- Carries drive from the front pinion to the rear pinion on one side of a lifting platform, so that both climb their racks together.
- Datum: the front wall of the aisle; the rear wall is 551 mm behind it.
- The pinions, 17 teeth of module 0.8 and 7 mm long, have their outer faces 5.3 mm from each wall. Their teeth must line up with each other.
- Plain bushes carry the shaft 14 and 537 mm from the front wall. Bushes and pinions can be bored to suit.
- Worst torque at the rear pinion is 163 N mm. It may lag the front one by no more than 0.2 mm at the pitch circle, radius 6.8.
- Screw heads alongside limit the diameter to 6 mm.
- Greased, slow, indoor; no rust for the machine's life.
- 4,000 a year, two per machine.

Twist decides the diameter here, since the stress is small. Over 534 mm between the pinions, a 4 mm steel shaft turns 163 x 534 / (77,000 x 25.1) = 0.045 rad, a lag of 0.31 mm at the pitch circle: too much. At 5 mm the lag is 0.13 mm, and the diameter still clears the screw heads.

I use ground stainless bar, grade 303. It runs in plain bushes as bought, doesn't rust and machines easily, so the shaft needs only sawing to 540.4 mm and two flats.

Each flat is 0.5 mm deep and 7 mm long, the full length of a pinion, and drives it without a key or pin. Both flats face the same way and are milled in one clamping. That lines up the teeth at the two ends; with a second clamping, any angular error would tilt the platform.

CAD program (CadQuery, mm):

```python
"""Lift shaft, along X with its middle at the origin. The front wall lies at x = -275.5.

WALL_Y, BULKHEAD_Y and GEAR_Y count from the front of the rack ears, 4 mm before that wall.
"""

import cadquery as cq

WALL_Y = 4
BULKHEAD_Y = 555
SHAFT_D = 5
SHAFT_FLAT = 0.5
GEAR_Y = 9.3
HUB_L = 7
AISLE_Y = (WALL_Y + BULKHEAD_Y) / 2
SHAFT_L = 2 * (AISLE_Y - GEAR_Y)

shaft = cq.Workplane("YZ").circle(SHAFT_D / 2).extrude(SHAFT_L / 2, both=True)
flats = (
    cq.Workplane("XY", origin=(0, 0, SHAFT_D / 2 - SHAFT_FLAT))
    .pushPoints([(s * (SHAFT_L - HUB_L) / 2, 0) for s in (-1, 1)])
    .rect(HUB_L, SHAFT_D)
    .extrude(SHAFT_D / 2 + SHAFT_FLAT)
)

result = shaft.cut(flats)
```
